Between a robot's tool flange and the dovetail plate that carries its camera, a spacer must hold the plate far enough out that it never meets the forearm. The flange lies 80 mm from the wrist centre and has a 20 mm pilot bore, four M5 threads on 31.5 mm and a 5 mm pin on the same circle, while the dovetail plate reaches 104 mm to one side and takes two M5 screws 48 mm apart; the wrist bends 120° each way, and the forearm's surface lies up to 56 mm from its centre line. It carries 10 kg, with 57 N m of bending at peak, in 40 robots a year.

Length comes first. At 120° the plate's end stands (80 + L) × cos 30° − 104 × sin 30° from the forearm's centre line. With L = 45 mm it would touch; 61 mm leaves 14 mm.

A 20 mm pilot centres the spacer, and a 5.1 mm hole takes the flange's pin, so a camera mount returns to the same angle within half a degree, which is the play of hole and pilot. The four screws drop into 9 mm counterbores, 40 mm deep, and clamp only the lowest 21 mm, so ordinary M5 × 30 screws do. At 57 N m each sees 4 × 57 / (4 × 0.0315) = 1.8 kN, well within its strength.

The counterbores fit in a 46 mm body. The dovetail's screws sit further out, so the upper end grows to 62 mm. A 68 mm collar runs between the two.

Its weight counts against the payload, so it is turned from 6061-T6 bar, bored 12 mm through, drilled on the mill and anodised.

CAD program (build123d, mm):

```python
"""Camera spacer. z = 0 is its face on the tool flange, 80 mm from the wrist centre; z points to the dovetail plate."""

import math
from collections import namedtuple
from build123d import *

PITCH = {2.5: 0.45, 3: 0.5, 4: 0.7, 5: 0.8, 6: 1, 6.35: 1.27, 8: 1.25, 10: 1.5, 12: 1.75, 16: 2}
CLEAR = {3: 3.4, 4: 4.5, 5: 5.5, 6: 6.6, 8: 9, 10: 11, 12: 13.5, 16: 17.5}
DRILL_POINT, REAM_STOCK, BLIND = 140, 0.25, ("tap", "blind", "ream blind")
Holes = namedtuple("Holes", "mouths out d depth kind head pitch")
Seat = namedtuple("Seat", "plane size depth void fit lead")


def polar(r, angle):
    return r * math.cos(math.radians(angle)), r * math.sin(math.radians(angle))


def ring(count, d, start=0.5):
    """Places on a bolt circle; start is in pitches."""
    return [polar(d / 2, (k + start) * 360 / count) for k in range(count)]


def holes(plane, points, d, mouth, end, kind="through", head=None, pitch=None):
    """Holes square to the plane, from the level mouth to the level end. kind: through, blind, ream, ream blind, tap or tap through. head: a counterbore (d, depth) or a countersink (d, 0)."""
    return Holes([plane.from_local_coords((x, y, mouth)) for x, y in points], plane.z_dir * math.copysign(1, mouth - end), d, abs(mouth - end), kind, head, (pitch or PITCH[d]) if "tap" in kind else 0)


FLAT = Plane.XY
TOOL_SCREWS, TOOL_PIN = ring(4, 31.5), [(15.75, 0)]
SPACER_L = 61
SPACER = [(6, -3, 0.5), (9.99, -3, 0.5), (9.99, 0), (23, 0, 0.5), (23, 25), (34, 25, 1), (34, 34, 1), (31, 34), (31, SPACER_L, 1), (6, SPACER_L, 0.5)]
DOVETAIL_SCREWS = ring(2, 48, 0)
SPACER_HOLES = holes(FLAT, TOOL_SCREWS, CLEAR[5], SPACER_L, 0, head=(9, SPACER_L - 21))
SPACER_THREADS = holes(FLAT, DOVETAIL_SCREWS, 5, SPACER_L, SPACER_L - 13, "tap")
SPACER_PIN_HOLE = holes(FLAT, TOOL_PIN, 5.1, 0, 7, "blind")


def outline(points):
    """A face through the corners (x, y), or (x, y, radius) where one is rounded."""
    edges, spots = [], []
    for before, (x, y, *r), after in zip([points[-1], *points], points, [*points[1:], points[0]]):
        here = Vector(x, y)
        a, b = (Vector(*before[:2]) - here).normalized(), (Vector(*after[:2]) - here).normalized()
        half = math.radians(a.get_angle(b)) / 2
        back = r[0] / math.tan(half) if r else 0
        spots.append((here + a * back, here + (a + b).normalized() * (r[0] / math.sin(half) - r[0]) if r else None, here + b * back))
    for (start, middle, end), following in zip(spots, [*spots[1:], spots[0]]):
        if middle is not None:
            edges.append(Edge.make_three_point_arc(start, middle, end))
        if (following[0] - end).length > 1e-6:
            edges.append(Edge.make_line(end, following[0]))
    face = Face(Wire(edges))
    return face if face.normal_at().Z > 0 else -face


def oblong(w, h, r=0, at=(0, 0)):
    return outline([(at[0] + i * w / 2, at[1] + j * h / 2, *[r] * bool(r)) for i, j in ((-1, -1), (1, -1), (1, 1), (-1, 1))])


def chamfered(profile):
    """The corners of a turned profile; (r, z, c) is cut back by c."""
    points = []
    for before, (r, z, *c), after in zip([profile[-1], *profile], profile, [*profile[1:], profile[0]]):
        for other in (before, after) if c else ((r + 1, z),):
            part = sum(c) / math.dist(other[:2], (r, z))
            points.append((r + (other[0] - r) * part, z + (other[1] - z) * part))
    return points


def lathe(profile, plane=FLAT):
    """A solid of revolution about the plane's z."""
    return plane * Solid.revolve(Face(Wire.make_polygon([(r, 0, z) for r, z in chamfered(profile)])), 360, Axis.Z)


def prism(face, z0, z1, plane=FLAT):
    return plane.offset(z0) * Solid.extrude(face, (0, 0, z1 - z0))


def drilled_depth(h):
    return h.depth + {"tap": 2 * h.pitch, "ream blind": 1}.get(h.kind, 0)


def cutters(feature):
    if isinstance(feature, Seat):
        plane, size, depth, _, fit, lead = feature
        if isinstance(size, tuple):
            return [prism(oblong(*size), 0, depth, plane)]
        r = size / 2
        wall = [(r, fit - lead), (r + lead, fit), *[(r + lead, depth)] * (depth > fit)] if fit else [(r, depth)]
        return [lathe([(0, 0), (r, 0), *wall, (0, depth)], plane)]
    h = feature
    r, deep = h.d / 2, drilled_depth(h)
    core = r - {"tap": h.pitch, "ream blind": REAM_STOCK}.get(h.kind, 0) / 2
    point = core / math.tan(math.radians(DRILL_POINT / 2)) * (h.kind in BLIND)
    top = [(r, 0)] if not h.head else [(h.head[0] / 2, 0), (h.head[0] / 2, -h.head[1]), (r, -h.head[1])] if h.head[1] else [(h.head[0] / 2, 0), (r, r - h.head[0] / 2)]
    tool = lathe([(0, 0), *top, (r, -h.depth), *[(core, -h.depth), (core, -deep)] * (core < r), (0, -deep - point)])
    return [Plane(p, z_dir=h.out) * tool for p in h.mouths]


def machine(*features):
    """Cuts seats and holes, or lists of them, out of the part that is being built."""
    for group in features:
        for feature in group if isinstance(group, list) else [group]:
            add(cutters(feature), mode=Mode.SUBTRACT)


with BuildPart() as spacer:
    add(lathe(SPACER))
    machine(SPACER_HOLES, SPACER_THREADS, SPACER_PIN_HOLE)

result = spacer.part
```
